A loading flap on a laser instrument has a 1 mm gap above it. This part stops the flap in its shut position and keeps light from passing through that gap. In mm: z from the bench, sideways from the flap's middle.
- It is fixed to the outer face of a steel frame, on the band above an opening 334 wide: z 197 to 211.
- The shut flap's back is 9.5 in front of that face. The flap is 330 wide, its top edge is at z 196, and its top corners have radius 5. It is hinged low down and opens outward.
- A light spring holds it against the stop with about 0.5 N.
- A tray passes through the opening up to z 192.
- A magnet on the flap's back, 160 to one side, reaches up to z 192.5.
- No screw heads may show when the flap is open.
- Yearly need: 400.

An L-section with a flat plate at each end does both jobs. One leg lies flat on the frame and the other reaches out 9.5 mm to the back of the flap. The section is constant, so it is sawn from ABS angle with 2 mm walls. The end plates are cut from 2 mm ABS sheet and solvent-cemented to the ends of the flat leg, flush with it. The part needs no tool of its own.

The flat leg is 15 mm high, from z 193.5 to 208.5. Of that, 11.5 mm lies on the frame's band and is glued, which with the end plates gives 336 x 11.5 = 39 cm². That is ample for 0.5 N, and no screw heads show.

The other leg meets the flap at z 193.5 to 195.5, just below its top edge. Along the stop, light that enters the gap above the flap ends in the pocket between this leg and the frame. The leg's underside stays 1.5 mm above the tray and 1 mm above the magnet.

The angle is 324 mm long and ends 3 mm inside each end of the flap. There the flap's rounded corner still reaches z 195.6, so the leg behind it does not show. The end plates carry the flat leg on to 336 mm, 1 mm past the opening at each end. A plain angle of 316 mm, which ends where the flap's top edge is still straight, would leave the last 7 mm of the gap open at each end, and light would go straight through it into the frame's opening.

At the two corners the flap's edge curves down to z 191, 2.5 mm lower than the angle, and light would slip in under a plain flat leg. So the end plates hang down to z 188. They start 162 mm from the flap's middle, and the tray stays within 148 mm. The magnet is 4 mm thick and the plates stand 7.5 mm behind the flap, which leaves 3.5 mm between them. The flap's spring arm, on the magnet's side, swings up to z 184 and passes 4 mm below the plate.

Light that slants steeply down can still pass under the end plates. Below them the gaps down the flap's sides also lead into the opening, which is wider than the flap. This part closes only the gap above the flap, so the lead engineer must decide whether the sides get a light seal of their own.

CAD program (CadQuery, mm):

```python
"""Flap stop.

x runs sideways from the flap's middle, y up from the angle's underside
(z 193.5 from the bench), z out from the frame's outer face.
"""

import cadquery as cq

WIDTH = 500
SIDE = WIDTH / 2
DOOR_W = 332
DOOR_T = 3
FRAME_Y = -237.5

DOOR_BACK = DOOR_T - SIDE

LENGTH = DOOR_W - 8  # of the angle, which hides behind the flap's rounded corners
END_W = 6  # carries the flat leg 1 past the frame's opening
END_DROP = 5.5  # down to z 188, below the curve of the flap's corners

end_plates = (
    cq.Workplane("XY")
    .pushPoints([(side * (LENGTH + END_W) / 2, (15 - END_DROP) / 2) for side in (-1, 1)])
    .rect(END_W, 15 + END_DROP)
    .extrude(2)
)

result = (
    cq.Workplane("YZ")
    .workplane(offset=-LENGTH / 2)
    .polyline([(0, 0), (15, 0), (15, 2), (2, 2), (2, FRAME_Y - DOOR_BACK), (0, FRAME_Y - DOOR_BACK)])
    .close()
    .extrude(LENGTH)
    .union(end_plates)
)
```
